Fixed body of a 40 mm robot joint: holds the motor, takes 4.8 N m from reducer to arm, runs at up to 100 C. Sizes in mm, heights forward from the reducer's seat.

Motor core: 30, from -12.5 to -4.5; its 26.4 coils reach -2.3. Shaft bearing: 15, from -0.5 to 3.5, fitted from behind, 12 N thrust; an 11.4 hub turns ahead of it. Reducer rim: 30 bore, 1.7 thick; past 2.1 only 19.5 is free. M2 screws enter the seat every 45 degrees: on 36 from 0, 5.2 deep; on 35 from 22.5, 2.8 deep. Arm links: 40 h7 outside; radial M2.5 at the latter angles, 3 deep, at -4.5. Rear cover: 37.4 bore, edge at -15.5, 1.5 dowel at 170 degrees on 36.8. Bearing plate: seat at -18, 30 spigot, M2 on 33.6 at 80, 200, 320, 4 deep; 2 dowel at 110. 2,000 yearly.

Motor, bearing, reducer and cover must share one axis, so their seats are turned in one chucking from 6061-T6 bar, which is light and carries the motor's heat out. Drilling, tapping and anodising follow.

The motor core stops on a shoulder at -4.5, where the bore narrows to 28.4 mm and still clears the coils. The bearing sits in a 17.6 mm boss that reaches into the reducer's free space. Its seat has 0.02 mm of play for bonding, because a press fit in aluminium would let go when warm. A 1 mm lip with a 13.6 mm bore takes the forward thrust and clears the turning hub.

The wall over the motor is 5 mm. The radial holes end flat at 4.2 mm, which gives 3 mm of full thread and leaves 0.8 mm over the motor's seat; a drill's point would use up nearly half of that. The holes for the reducer's screws on 35 mm run out into these, but the screws stop 0.45 mm short of the side screws.

The cover's dowel is 5 mm long, but its seat is 5.5 mm deep, and the pin is pushed in to the floor. ISO 2338 lets the pin be 0.25 mm longer, and the 37 mm bearing plate lies over part of it: in a seat of 5 mm, a long pin would hold the plate up to 0.25 mm off its seat. At 5.5 mm the longest pin ends 0.25 mm below the face, and the shortest, 4.75 mm, still reaches 1.75 mm into the cover.

The model, in CadQuery:

```python
"""Motor housing, z = 0 at the reducer's seat. Constants that end in _Z count from the joint's rear end, 39.5 behind that seat."""

import math
import cadquery as cq

SEAM_Z = 24.0  # cover to housing
RIM_Z = 39.5  # housing to flexspline rim
FACE_Z = 52.5  # fixed mounting face
BODY_D = 40.0  # h7
EDGE, FINE_EDGE = 0.2, 0.1  # broken edges
LEAD_IN = 0.3  # chamfer on spigots, seats and shaft ends
SLIP = 0.03  # play of a spigot, off its diameter
REGISTER = 0.015  # play of a pilot that centres the gear or an encoder, off its diameter
BOND = 0.04  # play of a bonded seat, off its diameter
BEARING_BOND = 0.02  # play of a bonded outer ring; a press fit in aluminium would let go when warm
PITCH = {1.6: 0.35, 2: 0.4, 2.5: 0.45}  # ISO metric coarse
TAP_LEAD = 1.5  # pitches that a bottoming tap goes past the full thread
MOUTH = 0.15  # chamfer of small holes
DRILL_POINT = 140
MOUNT_CIRCLE = 36.0
MOUNT_ANGLES = list(range(0, 360, 45))
MOUNT_THREAD_L = 5.2
RING_SCREW_CIRCLE = 35.0
RING_SCREW_ANGLES = [a + 22.5 for a in MOUNT_ANGLES]
RING_SCREW_THREAD_L = 3.3  # the screw takes 2.8 of it, 3.15 at its longest
SIDE_THREAD_D, SIDE_THREAD_L = 2.5, 3.0
SIDE_THREAD_Z = FACE_Z - 17.5
FLEX_RIM_BORE_D = 30.0  # centres the rim on the housing's pilot
STATOR_D = 30.0
STACK_Z, STACK_L = 27.0, 8.0
SHAFT_BEARING = (10.0, 15.0, 4.0)  # 6700
FRONT_BEARING_Z = 39.0
HOUSING_L = RIM_Z - SEAM_Z
COVER_SPIGOT_D, COVER_SPIGOT_L = 37.4, 2.5
HOUSING_END = -HOUSING_L - COVER_SPIGOT_L
KEY_CIRCLE, KEY_ANGLE = 36.8, 170  # a dowel, part in the spigot and part in the cover, clocks the cover
KEY_D, KEY_L = 1.5, 5.0  # ISO 2338; housing and cover keep 0.8 of wall outside it
KEY_SEAT_D, KEY_SEAT_L = KEY_D + BOND, KEY_L + 0.5  # the pin may be 0.25 longer; pushed to the floor, it stays clear of the bearing plate
RIM_PILOT_L = 1.7
FRONT_BOSS_D, FRONT_LIP_D, FRONT_LIP_T = 17.6, 13.6, 1.0
COIL_ROOM_D, COIL_ROOM_END = 28.4, -1.0
SIDE_FLOOR_T = 0.8  # the side holes end flat, so far outside the stator's seat
SIDE_HOLE_L = (BODY_D - STATOR_D) / 2 - SIDE_FLOOR_T
SIDE_TAP_L = SIDE_THREAD_L + 0.5  # their bottoming tap has a lead of one pitch
STATOR_STOP = STACK_Z + STACK_L - RIM_Z
FRONT_STOP = FRONT_BEARING_Z + SHAFT_BEARING[2] - RIM_Z
PLATE_SCREW_CIRCLE, PLATE_SCREW_ANGLES, PLATE_THREAD_L = 33.6, [80, 200, 320], 4.4
DOWEL_D = 2.0
DOWEL_ANGLE = 110
DOWEL_DEPTH = 3.5
DOWEL_DRILL_D, DOWEL_HOLE_D, REAMER_ROOM = 1.8, DOWEL_D + SLIP, 0.6
HOUSING = (
    [(COVER_SPIGOT_D - SLIP, HOUSING_END, LEAD_IN), (COVER_SPIGOT_D - SLIP, -HOUSING_L), (BODY_D, -HOUSING_L, FINE_EDGE), (BODY_D, 0, EDGE),
     (FLEX_RIM_BORE_D - REGISTER, 0), (FLEX_RIM_BORE_D - REGISTER, RIM_PILOT_L, LEAD_IN), (FRONT_BOSS_D, RIM_PILOT_L),
     (FRONT_BOSS_D, FRONT_STOP + FRONT_LIP_T, LEAD_IN)],
    [(STATOR_D, HOUSING_END, LEAD_IN), (STATOR_D, STATOR_STOP), (COIL_ROOM_D, STATOR_STOP), (COIL_ROOM_D, COIL_ROOM_END),
     (SHAFT_BEARING[1] + BEARING_BOND, COIL_ROOM_END, LEAD_IN), (SHAFT_BEARING[1] + BEARING_BOND, FRONT_STOP), (FRONT_LIP_D, FRONT_STOP),
     (FRONT_LIP_D, FRONT_STOP + FRONT_LIP_T, EDGE)])
FACE_DOWN = cq.Location((0, 0, 0), (1, 0, 0), 180)
FACE_OUT = cq.Location((0, 0, 0), (0, 1, 0), 90)


def ring_of(circle, angles, z=0.0):
    """Places on a bolt circle, each with its x pointing outward."""
    return [cq.Location((0, 0, 0), (0, 0, 1), a) * cq.Location((circle / 2, 0, z)) for a in angles]


def chamfered(outside, inside):
    """The turned section as a loop of plain (diameter, z) corners."""
    loop = outside + inside[::-1]

    def corners(k):
        d, z, *chamfer = loop[k]
        if not chamfer:
            return [(d, z)]
        ways = [cq.Vector((loop[n][0] - d) / 2, loop[n][1] - z).normalized() * chamfer[0] for n in (k - 1, (k + 1) % len(loop))]
        return [(d + 2 * way.x, z + way.y) for way in ways]

    return [p for k in range(len(loop)) for p in corners(k)]


def turned(outside, inside):
    """The half section revolved about z."""
    points = [(d / 2, z) for d, z in chamfered(outside, inside)]
    return cq.Workplane("XZ").polyline(points).close().revolve(360, (0, 0, 0), (0, 1, 0))


def point_of(d):
    return d / 2 / math.tan(math.radians(DRILL_POINT / 2))


def tapped_for(d, thread_l):
    """Depth of the tap's tip under a blind thread."""
    return thread_l + TAP_LEAD * PITCH[d]


def drilled_for(d, thread_l):
    """Depth of the core hole under a blind thread."""
    return tapped_for(d, thread_l) + 1.5 * PITCH[d] + 0.01


def blind_hole(d, length, core, depth, flat=False):
    """A tapped or reamed hole with its chamfer and the drilled hole under it, from z = 0 down."""
    return turned([(core, -depth), (core, -length), (d, -length), (d, -MOUTH), (d + 2 * MOUTH, 0)],
                  [(0, -depth if flat else -depth - point_of(core)), (0, 0)])


def tapped_hole(d, thread_l):
    return blind_hole(d, tapped_for(d, thread_l), d - PITCH[d], drilled_for(d, thread_l))


def cut_at(body, tool, places):
    """The body with the tool cut out of it at each place."""
    for place in places:
        body = body.cut(cq.Workplane(obj=tool.val().moved(place)))
    return body


housing = turned(*HOUSING)
housing = cut_at(housing, tapped_hole(2, MOUNT_THREAD_L), ring_of(MOUNT_CIRCLE, MOUNT_ANGLES))
housing = cut_at(housing, tapped_hole(2, RING_SCREW_THREAD_L), ring_of(RING_SCREW_CIRCLE, RING_SCREW_ANGLES))
housing = cut_at(housing, blind_hole(SIDE_THREAD_D, SIDE_TAP_L, SIDE_THREAD_D - PITCH[SIDE_THREAD_D], SIDE_HOLE_L, flat=True),
                 [place * FACE_OUT for place in ring_of(BODY_D, RING_SCREW_ANGLES, SIDE_THREAD_Z - RIM_Z)])
housing = cut_at(housing, tapped_hole(2, PLATE_THREAD_L),
                 [place * FACE_DOWN for place in ring_of(PLATE_SCREW_CIRCLE, PLATE_SCREW_ANGLES, HOUSING_END)])
housing = cut_at(housing, blind_hole(DOWEL_HOLE_D, DOWEL_DEPTH, DOWEL_DRILL_D, DOWEL_DEPTH + REAMER_ROOM),
                 [place * FACE_DOWN for place in ring_of(PLATE_SCREW_CIRCLE, [DOWEL_ANGLE], HOUSING_END)])
housing = cut_at(housing, cq.Workplane("XY").circle(KEY_SEAT_D / 2).extrude(KEY_SEAT_L),
                 ring_of(KEY_CIRCLE, [KEY_ANGLE], HOUSING_END))

result = housing
```
